The zoom camera on a robot's mast needs a weatherproof housing that tilts. Zero is the tilt axis, with z forward along the line of sight.

- Camera on its sled: fits within a radius of 38.5 mm, from z = −30 to the lens at 64 mm. Behind it, 35 mm is needed for plug and cable.
- Tilt shaft on one side: a saddle of 43 mm radius, two M4 screws at z = ±15.5 and, between them, a cable sleeve of 7 mm that reaches through the housing's wall in a hole of 9 mm.
- Lamp carrier on top: a saddle of the same radius, with M4 screws passing through into the sled at z = 24 and 50. A lamp wire leaves obliquely to each side at z = 20, straight toward a lamp pod whose middle lies 40 mm to the side of the housing's axis and 55 mm above it.
- Both ends take screwed caps, M78 × 1, with 8 mm spigots and O-rings of 1.5 mm cord. The front cap's window lies 5 mm beyond the housing's end.
- Rain; 30 a year.

The saddles and the sled leave a wall of 4.5 mm between 86 and 77 mm diameter. That is enough for the tilt shaft's M4 threads straight in the wall. 6061-T6 tube comes close to this shape, so turning removes little, and anodising keeps the rain from corroding it.

Anodising doesn't keep water out, and seven holes pierce the wall under the two saddles. Both saddles must therefore go on with flange sealant. Threadlocker seals the tilt shaft's screws in their threads. The lamp carrier's screws pass through clearance holes, so they need sealant under their heads.

It runs from −65 to 62 mm. The rear end gives the plug its 35 mm. At the front, the window lies at 67 mm, 3 mm clear of the lens. Tilt axis and middle nearly coincide, which keeps the tilt drive's load small.

Both threads end 9 mm inside the barrel, for the 8 mm spigots. Ahead of each lies a plain bore for the O-ring, 0.4 mm larger in radius than the thread, so the ring never drags over it. It opens with a 20° lead-in, 1.2 mm long, which squeezes the ring in without cutting it.

The holes for screws, cable and wires are drilled in a jig.

CAD program (CadQuery, mm):

```python
"""Barrel."""

import math
import cadquery as cq

BARREL_D = 86
BARREL_BORE = 77
BARREL_THREAD = 78
BARREL_REAR = -65
BARREL_FRONT = 62
BARREL_SCREWS = (-15.5, 15.5)
CARRIER_SCREWS = (24, 50)
POD_X = 40
POD_Y = 55
POD_WIRE = 20
CAP_THREAD_DEPTH = 9
SEAL_LEAD_IN = 1.2
SEAL_LEAD_ANGLE = 20
SEAL_GROOVE_W = 2
SEAL_STEP = 0.4
SEAL_DEPTH = SEAL_LEAD_IN + SEAL_GROOVE_W
CLEAR = {2: 2.4, 2.5: 2.9, 3: 3.4, 4: 4.5, 5: 5.5, 6: 6.6}  # ISO 273 medium


def pod_wire_holes(body):
    """The lamps' wires pass from the barrel straight into each pod."""
    for s in (1, -1):
        plane = cq.Plane(origin=(0, 0, POD_WIRE), xDir=(0, 0, 1), normal=(s * POD_X, POD_Y, 0))
        body = body.cut(cq.Workplane(plane).circle(2.25).extrude(BARREL_D))
    return body


def seal_bore(end, inward):
    """The bore for a cap's O-ring, ahead of its thread. The lead-in is wider than the ring, and tumbling rounds its edges."""
    r = BARREL_THREAD / 2 + SEAL_STEP
    return [
        (r + SEAL_LEAD_IN * math.tan(math.radians(SEAL_LEAD_ANGLE)), end),
        (r, end + inward * SEAL_LEAD_IN),
        (r, end + inward * SEAL_DEPTH),
        (BARREL_THREAD / 2, end + inward * SEAL_DEPTH),
    ]


def make_barrel():
    """It looks along +z, with the lamps toward +y and the tilt shaft toward -x."""
    outer, bore, thread = BARREL_D / 2, BARREL_BORE / 2, BARREL_THREAD / 2
    rear, front = BARREL_REAR + CAP_THREAD_DEPTH, BARREL_FRONT - CAP_THREAD_DEPTH
    section = [
        (outer - 0.4, BARREL_REAR),
        (outer, BARREL_REAR + 0.4),
        (outer, BARREL_FRONT - 0.4),
        (outer - 0.4, BARREL_FRONT),
        *seal_bore(BARREL_FRONT, -1),
        (thread, front),
        (bore, front),
        (bore, rear),
        (thread, rear),
        *reversed(seal_bore(BARREL_REAR, 1)),
    ]
    barrel = cq.Workplane("XZ").polyline(section).close().revolve(360, (0, 0), (0, 1))
    barrel = barrel.cut(cq.Workplane("YZ").pushPoints([(0, z) for z in BARREL_SCREWS]).circle(4 / 2).extrude(-BARREL_D))
    barrel = barrel.cut(cq.Workplane("YZ").circle(9 / 2).extrude(-BARREL_D))
    barrel = barrel.cut(cq.Workplane("XZ").pushPoints([(0, z) for z in CARRIER_SCREWS]).circle(CLEAR[4] / 2).extrude(-BARREL_D))
    return pod_wire_holes(barrel)


result = make_barrel()
```
